Needed 1,500 times a year, this piece is a drive wheel's fixed axle and its motor's front housing, with 4,415 N pushing it up at station 0 (mid-tread; stations run along the axle). Outside it carries two bearings of 120 mm bore from −22 to 18 with a snap ring, and meets a motor barrel, 130 outside and 125 inside, at −32, with a 122 × 1.5 mm O-ring between them and M5 tie bolts on R57.5 (0, 120, 240°); inside it holds a 42 × 12 mm shaft bearing from 16 to 28 and a 40 × 7 mm seal from 31, and passes three M4 × 35 retainer screws, put in from the gear side, on R29.5 (20, −90, 160°). At 49 it seats on an iron bracket with a 50 mm pilot, M8 on R40 (20, 160, −35, −90, −145°) and a 6 mm pin at −7.5°, while a 29.6 mm pinion turns 64 above the axis from 24.5 to 44.5, in grease.

The bracket joint must hold 4,415 N × 49 mm = 216 Nm. A tube nearly 120 mm across does that at low stress, so aluminium is enough, and a gravity die casting brings the hollow and its ribs nearly to size.

The pinion needs a pocket that cuts the tube open at the top. The upward load presses that side together and pulls on the lower one, where three of the five M8 screws sit. Their threads are 20 mm deep because they are in aluminium, and a rib stands behind each. The retainer's screws pass through three of the same ribs.

The load always points the same way on this fixed axle, so the wheel bearings may slide on: their seat is 119.95 mm. The bracket's pin enters a radial slot, so it sets the angle and leaves centring to the pilot. Bearing and seal seats are turned on the same axis as the pilot.

The part in CadQuery (millimetres):

```python
"""Carrier. The motor's front housing and the wheel's fixed axle in one. z is the station, y is up"""

import math
import cadquery as cq


class Tap:
    def __init__(self, d, pitch, depth, drilled):
        self.d, self.pitch, self.depth, self.drilled = d, pitch, depth, drilled


class Bearing:
    def __init__(self, bore, outside, width):
        self.bore, self.outside, self.width = bore, outside, width


SLIP = 0.02
LOOSE = 0.05
CLEARANCE, SPOT_FACE = {3: 3.2, 4: 4.5, 5: 5.5, 6: 6.6, 8: 9}, {4: 8, 5: 11, 6: 12, 8: 16}
RING_FROM = 24
WHEEL_BEARING, WHEEL_BEARING_AT, SPACER_WIDTH = Bearing(120, 150, 16), -22, 8  # 61824
SNAP_AT = WHEEL_BEARING_AT + 2 * WHEEL_BEARING.width + SPACER_WIDTH
SNAP_THICK = 2.5
CARRIER_GROOVE_D = 117
CENTRES = 64
DIE_DRAFT = 2
PAD_AT = 49
PILOT_D, PILOT_TO = 50, 57  # it enters 3 before the clocking pin
CARRIER_SCREW_R = 40
CARRIER_SCREW_ANGLES = (20, -35, -90, -145, 160)
CARRIER_TAP = Tap(8, 1.25, 20, 24)
DOWEL_D = 6
CLOCK_ANGLE = -7.5
CLOCK_SLOT = (8, DOWEL_D + SLIP)
CLOCK_SLOT_DEPTH = 6
BARREL_D = 130
BARREL_TO = -32
SPIGOT_D = 125
SPIGOT_LENGTH = 6
SPIGOT_BORE = 105
O_GROOVE_D = 122.6
O_GROOVE_WIDTH = 2
TIE_R = 57.5
TIE_ANGLES = (0, 120, 240)
TIE_TAP = Tap(5, 0.8, 11.2, 13.6)
FRONT_BEARING, FRONT_BEARING_AT = Bearing(20, 42, 12), 16  # 6004
FRONT_SHOULDER_D = 36  # the outer ring bears on it at 28, and on the retainer at its other face
RETAINER_SCREW_R, RETAINER_SCREW_ANGLES, RETAINER_SCREW_SEAT = 29.5, (20, -90, 160), 44.5  # through three of the carrier's ribs
MOTOR_SEAL, MOTOR_SEAL_AT = Bearing(30, 40, 7), 31  # DIN 3760; its free lip, 29, clears the tips of the motor shaft's own pinion, 25.5 across, by 1.7 a side
CARRIER_WALL_AT, CARRIER_HUB_D, CARRIER_HUB_AT, CARRIER_RIB_AT = 38, 53, 18, 20
POCKET_R, POCKET_AT = 19, 22  # room for the wheel pinion


def polar(radius, angle, up=0):
    return radius * math.cos(math.radians(angle)), up + radius * math.sin(math.radians(angle))


def lean(depth, angle=DIE_DRAFT):
    """What draft adds to a diameter over that depth."""
    return round(2 * depth * math.tan(math.radians(angle)), 1)


CARRIER_SCREWS = [polar(CARRIER_SCREW_R, a) for a in CARRIER_SCREW_ANGLES]
CLOCK_PIN = polar(CARRIER_SCREW_R, CLOCK_ANGLE)
RETAINER_SCREWS = [polar(RETAINER_SCREW_R, a) for a in RETAINER_SCREW_ANGLES]
TIE_BOLTS = [polar(TIE_R, a) for a in TIE_ANGLES]


def chamfered(profile):
    """The profile's points as (radius, station), with each chamfer worked out."""
    spots, points = [cq.Vector(p[0] / 2, p[1], 0) for p in profile], []
    for k, (spot, given) in enumerate(zip(spots, profile)):
        sides = (spots[k - 1], spots[(k + 1) % len(spots)])
        points += [spot + (side - spot).normalized() * given[2] for side in sides] if len(given) > 2 else [spot]
    return [(p.x, p.y) for p in points]


def turned(profile):
    return cq.Workplane("XZ").polyline(chamfered(profile)).close().revolve(360, (0, 0, 0), (0, 1, 0))


def cut_at(body, tool, places, station):
    """The body with the tool cut from it at each place on the face at that station."""
    for x, y in places:
        body = body.cut(tool.translate((x, y, station)))
    return body


def blind_hole(d, depth, core, drilled):
    """A countersunk hole that is d across to depth, and drilled on at the core size."""
    point = core / 2 / math.tan(math.radians(70))
    return turned([(0, 0), (d + 1, 0), (d, -0.5), (d, -depth), (core, -depth), (core, -drilled), (0, -drilled - point)])


def tapped_hole(tap):
    return blind_hole(tap.d, tap.depth, round(tap.d - tap.pitch + 0.01, 1), tap.drilled)


def pin_slot(size, angle, depth):
    """A slot of that length and width, with a lead-in at its mouth."""
    length, width = size
    lead_in = cq.Workplane("XY").slot2D(length + 1, width + 1, angle).extrude(-0.5, taper=45)
    return cq.Workplane("XY").slot2D(length, width, angle).extrude(-depth).union(lead_in)


def spigot(face, way):
    """A spigot with its O-ring groove, from the shoulder at face to its end."""
    d, groove = SPIGOT_D - LOOSE, (SPIGOT_LENGTH - O_GROOVE_WIDTH) / 2
    steps = [(d, 0), (d, groove), (O_GROOVE_D, groove), (O_GROOVE_D, groove + O_GROOVE_WIDTH), (d, groove + O_GROOVE_WIDTH)]
    return [(size, face + way * along) for size, along in steps] + [(d, face + way * SPIGOT_LENGTH, 0.5)]


CARRIER_FROM = BARREL_TO - SPIGOT_LENGTH
CARRIER_SEAT_D = WHEEL_BEARING.bore - LOOSE
CARRIER_OUTSIDE = [*spigot(BARREL_TO, -1)[::-1], (BARREL_D, BARREL_TO, 0.3), (BARREL_D, WHEEL_BEARING_AT - 2, 0.5), (127, WHEEL_BEARING_AT - 2), (127, WHEEL_BEARING_AT),
                   (CARRIER_SEAT_D, WHEEL_BEARING_AT), (CARRIER_SEAT_D, SNAP_AT), (CARRIER_GROOVE_D, SNAP_AT), (CARRIER_GROOVE_D, SNAP_AT + SNAP_THICK + 0.1),
                   (CARRIER_SEAT_D, SNAP_AT + SNAP_THICK + 0.1), (CARRIER_SEAT_D, RING_FROM), (119, RING_FROM + 2), (119, PAD_AT, 1),
                   (PILOT_D - SLIP, PAD_AT), (PILOT_D - SLIP, PILOT_TO, 1)]
FRONT_BEARING_TO, SEAL_WAY_D = FRONT_BEARING_AT + FRONT_BEARING.width, MOTOR_SEAL.outside + 1
CARRIER_BEARING_SEAT = [(FRONT_BEARING.outside, CARRIER_HUB_AT, 0.7), (FRONT_BEARING.outside, FRONT_BEARING_TO), (FRONT_SHOULDER_D, FRONT_BEARING_TO)]
CARRIER_SEAL_SEAT = [(FRONT_SHOULDER_D, MOTOR_SEAL_AT), (MOTOR_SEAL.outside, MOTOR_SEAL_AT), (MOTOR_SEAL.outside, MOTOR_SEAL_AT + MOTOR_SEAL.width + 0.5),
                     (SEAL_WAY_D, MOTOR_SEAL_AT + MOTOR_SEAL.width + 2.5), (SEAL_WAY_D, PILOT_TO, 0.7)]


def carrier_room():
    """The hollow that the die's core leaves: round the bearing hub, five ribs and the back of the pinion's pocket."""
    room = turned([(0, CARRIER_FROM), (SPIGOT_BORE, CARRIER_FROM), (SPIGOT_BORE - lean(CARRIER_WALL_AT - CARRIER_FROM), CARRIER_WALL_AT),
                   (CARRIER_HUB_D + lean(CARRIER_WALL_AT - CARRIER_HUB_AT), CARRIER_WALL_AT), (CARRIER_HUB_D, CARRIER_HUB_AT), (0, CARRIER_HUB_AT)])
    room = room.faces(">Z").edges().fillet(3)
    rib = (
        cq.Workplane("XY", origin=(0, 0, CARRIER_WALL_AT + 1))
        .center(CARRIER_SCREW_R, 0)
        .rect(CARRIER_SCREW_R - 5, 2 * CARRIER_TAP.d + 1.5)
        .extrude(-(CARRIER_WALL_AT + 1 - CARRIER_RIB_AT), taper=3)
        .faces("<Z").edges().fillet(2)
    )
    for a in CARRIER_SCREW_ANGLES:
        room = room.cut(rib.rotate((0, 0, 0), (0, 0, 1), a))
    pocket_back = (
        cq.Workplane("XY", origin=(0, CENTRES, CARRIER_WALL_AT + 1))
        .circle(POCKET_R + 8)
        .extrude(-(CARRIER_WALL_AT + 7 - POCKET_AT), taper=3)
    )
    return room.cut(pocket_back)


def pinion_pocket():
    pocket = turned([(0, POCKET_AT), (2 * POCKET_R - 2, POCKET_AT), (2 * POCKET_R - 2 + lean(PILOT_TO + 4 - POCKET_AT), PILOT_TO + 4), (0, PILOT_TO + 4)])
    return pocket.faces("<Z").edges().fillet(1.5).translate((0, CENTRES, 0))


carrier = turned([(0, CARRIER_FROM), *CARRIER_OUTSIDE, (0, PILOT_TO)])
carrier = carrier.cut(carrier_room()).cut(pinion_pocket())
carrier = carrier.cut(turned([(0, CARRIER_HUB_AT - 1), (CARRIER_HUB_D - 4, CARRIER_HUB_AT), *CARRIER_BEARING_SEAT, *CARRIER_SEAL_SEAT,
                              (PILOT_D, PILOT_TO), (0, PILOT_TO + 1)]))
carrier = cut_at(carrier, tapped_hole(CARRIER_TAP), CARRIER_SCREWS, PAD_AT)
carrier = cut_at(carrier, pin_slot(CLOCK_SLOT, CLOCK_ANGLE, CLOCK_SLOT_DEPTH), [CLOCK_PIN], PAD_AT)
carrier = (
    carrier.copyWorkplane(cq.Workplane("XY", origin=(0, 0, PAD_AT)))
    .pushPoints(RETAINER_SCREWS)
    .cboreHole(CLEARANCE[4], SPOT_FACE[4], PAD_AT - RETAINER_SCREW_SEAT, PAD_AT - CARRIER_HUB_AT)
)
carrier = cut_at(carrier, tapped_hole(TIE_TAP).rotate((0, 0, 0), (0, 1, 0), 180), TIE_BOLTS, CARRIER_FROM)

result = carrier
```
